Two copies, one turned over about x, enclose a gripper's jaws: 1,000 a year, and light. Datum: joint z = 0, cylinder face x = 0, rod axis y = 0.

- Jaws slide along y: ribs at x 10.5 to 42.5, up to z 13.67; nose on to x 52.5.
- Guide key 18 × 8 mm, 135 long, at x 26.5, inner face z 9.5.
- Crank sleeves at y ±34 on the key's line: 9.97 mm ends to z 19.8, each sleeve pushing 910 N sideways, half of it on each copy; M6 × 12 button screws with split washers.
- Rod clevis: 16 wide, up to z 9.43, from x 2.
- Cylinder, 55 mm square: M5 × 45 screws at y ±21.25, z 21.25; 4 mm dowels, 6 proud, at y ±23.5, z 12.5 (one copy only).
- Front cover: M3 at y 0, z 17.3. Nameplate: M2 at x 26, y ±15.75.

One drawing has to serve both sides, so each joining feature has its partner mirrored in y. A tight dowel hole faces a slip-fit one at y ±46, and a screw hole faces a thread at y ±58.7.

The half is milled from 6061-T6 flat bar, 27.5 mm thick, and hard anodised for the sliding jaws. Joint face, channel, key groove, sleeve seats and joint dowel holes are cut in one set-up, so they agree with each other.

The channel floor is at 13.7 mm and open to the front for the jaw's nose. An 18.05 mm groove, down to 17.5 mm, seats the key. Below it, 10 mm seats 2.6 mm deep hold the sleeves. At 455 N each over 1.7 mm of real contact they bear about 27 MPa.

To save weight, the rear wall is hollowed to 5 mm and a pocket under the key leaves 3.5 mm. The M6 heads sink into 5 mm counterbores, just below the surface.

The model, in build123d:

```python
"""Housing half. Joint face on z = 0. Turned over about x, the same piece is the other half.

The nameplate's holes stay empty in the lower half, and those of the cylinder's dowels in the upper."""

from collections import namedtuple
from math import radians, tan
from build123d import *

DRILL_POINT = 140
EDGE = 0.3
Reamed = namedtuple("Reamed", "d depth drill drilled mouth point", defaults=[DRILL_POINT])
Tapped = namedtuple("Tapped", "d pitch depth drill drilled mouth point", defaults=[DRILL_POINT])
HOUSING_L, HOUSING_D, HALF_T = 135, 51.5, 27.5
HOUSING_R = 0.5
CHANNEL_X, CHANNEL_T = 10.3, 13.7
KEY_X = 26.5
KEY_W = 18
KEY_TOP = 17.5
KEY_GROOVE_W = KEY_W + 0.05  # the key finds its place in the jaws before it is clamped
ROD_GAP_W, ROD_GAP_T = 24, 10  # the clevis and the forks' tips pass the rear wall here
BAY_X, BAY_L, BAY_T, BAY_R = 5, 82, 9, 5.3  # the rear wall is hollowed from inside, to save weight
POCKET_L, POCKET_W, POCKET_R, POCKET_DEPTH = 26, 12, 3.5, 6.5  # and so is the seat of the key
PIVOT_Y = 34
PIVOT_CBORE_D = 14
PIVOT_CBORE_DEPTH = 5
M6_CLEAR = 6.6
CORNER_X, CORNER_Y, CORNER_CBORE_DEPTH = 4.8, 58.7, 3.4
M3_CLEAR, M3_CBORE_D = 3.4, 7
CORNER_TAP = Tapped(3, 0.5, 7.5, 2.5, 9, 3.4)
DOWEL_X = 5.2
DOWEL_Y = 46
DOWEL_TIGHT, DOWEL_SLIP = Reamed(3.98, 8.5, 3.8, 9.5, 4.6), Reamed(4.05, 8.5, 3.8, 9.5, 4.6)
TIE_PITCH, M5_CLEAR, TIE_CBORE_D, TIE_CBORE_DEPTH = 42.5, 5.5, 9.5, 14.5  # cylinder screws
CLOCK_Y, CLOCK_Z = 23.5, 12.5  # two dowels set the lower half on the cylinder
CLOCK_SLIP = Reamed(4.05, 6.8, 3.8, 7.8, 4.8)
PLATE_X = 26
PLATE_PITCH = 31.5
PLATE_TAP = Tapped(2, 0.4, 4.4, 1.6, 5.6, 2.3)
COVER_PITCH = 34.6
COVER_TAP = Tapped(3, 0.5, 6.5, 2.5, 8, 3.4)
SEAT_D = 10
SEAT_DEPTH = 2.6


def revolved(*outline):
    """A solid of revolution about z, from (radius, z) corners."""
    with BuildPart() as body:
        with BuildSketch(Plane.XZ):
            Polygon(*outline, align=None)
        revolve(axis=Axis.Z)
    return body.part


def blind(hole):
    """The room of a tapped or reamed hole that goes down from z = 0."""
    r, core = hole.d / 2, hole.drill / 2
    return revolved((0, 0), (hole.mouth / 2, 0), (r, r - hole.mouth / 2), (r, -hole.depth), (core, -hole.depth),
                    (core, -hole.drilled), (0, -hole.drilled - core * tan(radians(90 - hole.point / 2))))


def counterbored(d, length, head_d, head_depth):
    """The room of a screw hole that goes down from z = 0."""
    return revolved((0, 0), (head_d / 2, 0), (head_d / 2, -head_depth), (d / 2, -head_depth), (d / 2, -length), (0, -length))


front = Plane.YZ.offset(HOUSING_D)
rear = Plane((0, 0, CLOCK_Z), x_dir=(0, 1, 0), z_dir=(-1, 0, 0))
key_floor = Plane((KEY_X, 0, KEY_TOP), x_dir=(1, 0, 0), z_dir=(0, 0, -1))
joint = Plane((0, 0, 0), x_dir=(1, 0, 0), z_dir=(0, 0, -1))
with BuildPart() as half:
    with BuildSketch():
        RectangleRounded(HOUSING_D, HOUSING_L, HOUSING_R, align=(Align.MIN, Align.CENTER))
    extrude(amount=HALF_T)
    chamfer(half.edges().group_by(Axis.Z)[0] + half.edges().group_by(Axis.Z)[-1], EDGE)
    with Locations((CHANNEL_X, 0, 0)):
        Box(HOUSING_D, HOUSING_L, CHANNEL_T, align=(Align.MIN, Align.CENTER, Align.MIN), mode=Mode.SUBTRACT)
    with Locations((KEY_X, 0, 0)):
        Box(KEY_GROOVE_W, HOUSING_L, KEY_TOP, align=(Align.CENTER, Align.CENTER, Align.MIN), mode=Mode.SUBTRACT)
    Box(CHANNEL_X, ROD_GAP_W, ROD_GAP_T, align=(Align.MIN, Align.CENTER, Align.MIN), mode=Mode.SUBTRACT)
    with BuildSketch():
        with Locations((BAY_X, 0)):
            RectangleRounded(KEY_X, BAY_L, BAY_R, align=(Align.MIN, Align.CENTER))
    extrude(amount=BAY_T, mode=Mode.SUBTRACT)
    with BuildSketch(key_floor):
        RectangleRounded(POCKET_W, POCKET_L, POCKET_R)
    extrude(amount=-POCKET_DEPTH, mode=Mode.SUBTRACT)
    with Locations(key_floor):
        with GridLocations(0, 2 * PIVOT_Y, 1, 2):
            CounterSinkHole(SEAT_D / 2, SEAT_D / 2 + EDGE, SEAT_DEPTH, counter_sink_angle=90)
    with Locations((KEY_X, PIVOT_Y, HALF_T), (KEY_X, -PIVOT_Y, HALF_T)):
        add(counterbored(M6_CLEAR, HALF_T, PIVOT_CBORE_D, PIVOT_CBORE_DEPTH), mode=Mode.SUBTRACT)
    with Locations((CORNER_X, CORNER_Y, HALF_T)):
        add(counterbored(M3_CLEAR, HALF_T, M3_CBORE_D, CORNER_CBORE_DEPTH), mode=Mode.SUBTRACT)
    with Locations((PLATE_X, PLATE_PITCH / 2, HALF_T), (PLATE_X, -PLATE_PITCH / 2, HALF_T)):
        add(blind(PLATE_TAP), mode=Mode.SUBTRACT)
    with Locations(joint):
        with Locations((CORNER_X, CORNER_Y)):
            add(blind(CORNER_TAP), mode=Mode.SUBTRACT)
        with Locations((DOWEL_X, -DOWEL_Y)):
            add(blind(DOWEL_TIGHT), mode=Mode.SUBTRACT)
        with Locations((DOWEL_X, DOWEL_Y)):
            add(blind(DOWEL_SLIP), mode=Mode.SUBTRACT)
    with Locations(front):
        with Locations((TIE_PITCH / 2, TIE_PITCH / 2), (-TIE_PITCH / 2, TIE_PITCH / 2)):
            add(counterbored(M5_CLEAR, HOUSING_D, TIE_CBORE_D, TIE_CBORE_DEPTH), mode=Mode.SUBTRACT)
        with Locations((0, COVER_PITCH / 2)):
            add(blind(COVER_TAP), mode=Mode.SUBTRACT)
    with Locations(rear):
        with GridLocations(2 * CLOCK_Y, 0, 2, 1):
            add(blind(CLOCK_SLIP), mode=Mode.SUBTRACT)

result = half.part
```
